Three identical bars lie across a boat's equipment tray and keep a battery and a payload case of up to 50 kg from sliding fore and aft, even when the boat stands on end. Measured from the tray's centre line, the battery reaches from 144 mm to port to 26 mm to starboard, and the case from 144 mm to port to 100 mm to starboard. The tray is 2 mm aluminium, 314 mm wide inside, with two M5 clearance holes per bar, 70 mm each side of the centre line. The case stands on a 5 mm mat. Webbing straps hold battery and case down on the tray. Fore and aft, each bar has 21 mm of room. The bilge air is damp and salty. At three per boat, the yearly need is 36.

Standing on end, the boat puts 50 × 9.81 = 490 N on one bar. The case's middle lies 22 mm to port, so the port M5 screw takes 490 × (70 + 22) / 140 = 322 N of shear and the starboard one 168 N. That is light work, so a stock section is enough: 20 × 20 × 2 mm tube in 6063, sawn to length and drilled.

The length is 300 mm. Battery and case both start 144 mm to port, and a bar centred on the tray must reach past that; 150 mm does, and leaves 7 mm to each side of the tray. Being symmetrical, the bar fits any of the three places either way round.

With a 5 mm mat under the case, 15 mm of the bar's height still meets it. Each screw hole is 13 mm in the top wall and 5.5 mm in the lower one. The head drops inside and clamps the lower wall alone, so tightening cannot crush the tube and nothing stands above it.

The part in build123d (millimetres):

```python
"""Bay stop."""

import functools
from collections import namedtuple
from math import radians, tan
from build123d import *

HOLE_DEPTH = 9
BAY_STOP = (20, 2, 300)
BAY_STOP_SCREW_Y = 70
Drilled = namedtuple("Drilled", "place d depth tap_depth pitch sink", defaults=(HOLE_DEPTH, 0, 0, 0))
SIDES = (-1, 1)
BAY_STOP_HOLES = [Drilled(Pos(0, side * BAY_STOP_SCREW_Y, BAY_STOP[0] / 2), d, depth) for d, depth in ((5.5, BAY_STOP[0] + 2), (13, 6)) for side in SIDES]


def turned(outer, inner=(), grooves=()):
    """A solid about z from its outer and inner outlines, both rising, and its grooves."""
    back = list(inner[::-1]) or [(0, outer[-1][1]), (0, outer[0][1])]
    if inner and inner[0][0] == 0:
        back.append((0, outer[0][1]))
    if inner and inner[-1][0] == 0:
        back.insert(0, (0, outer[-1][1]))
    points = [*outer, *back, outer[0][:2]]
    with BuildPart(mode=Mode.PRIVATE) as part:
        with BuildSketch(Plane.XZ):
            with BuildLine():
                for a, b in zip(points, points[1:]):
                    if len(b) == 3:
                        RadiusArc(a[:2], b[:2], -b[2])
                    elif a[:2] != b:
                        Line(a[:2], b)
            make_face()
            for root, z, mouth, width in grooves:
                with Locations(((root + mouth) / 2, z)):
                    Rectangle(abs(mouth - root), width, mode=Mode.SUBTRACT)
        revolve(axis=Axis.Z)
    return part.part


def drill_cuts(holes):
    """What the drill, tap and countersink take out."""
    @functools.cache
    def tool(d, depth, tap_depth, pitch, sink):
        core = (d - pitch) / 2
        outline = [(0, -depth - core * tan(radians(31)) * (d <= 25)), (core, -depth)] + ([(core, -tap_depth), (d / 2, -tap_depth)] if pitch else [])
        return turned(outline + ([(d / 2, (d - sink) / 2), (sink / 2 + 1, 1)] if sink else [(d / 2, 1.5)]))
    return [hole.place * tool(*hole[1:]) for hole in holes]


section = Plane.XZ
length = BAY_STOP[2]
holes = BAY_STOP_HOLES

side, wall, _ = BAY_STOP
with BuildPart() as stop:
    with BuildSketch(section):
        Rectangle(side, side)
        Rectangle(side - 2 * wall, side - 2 * wall, mode=Mode.SUBTRACT)
    extrude(amount=length / 2, both=True)
    add(drill_cuts(holes), mode=Mode.SUBTRACT)

result = stop.part
```
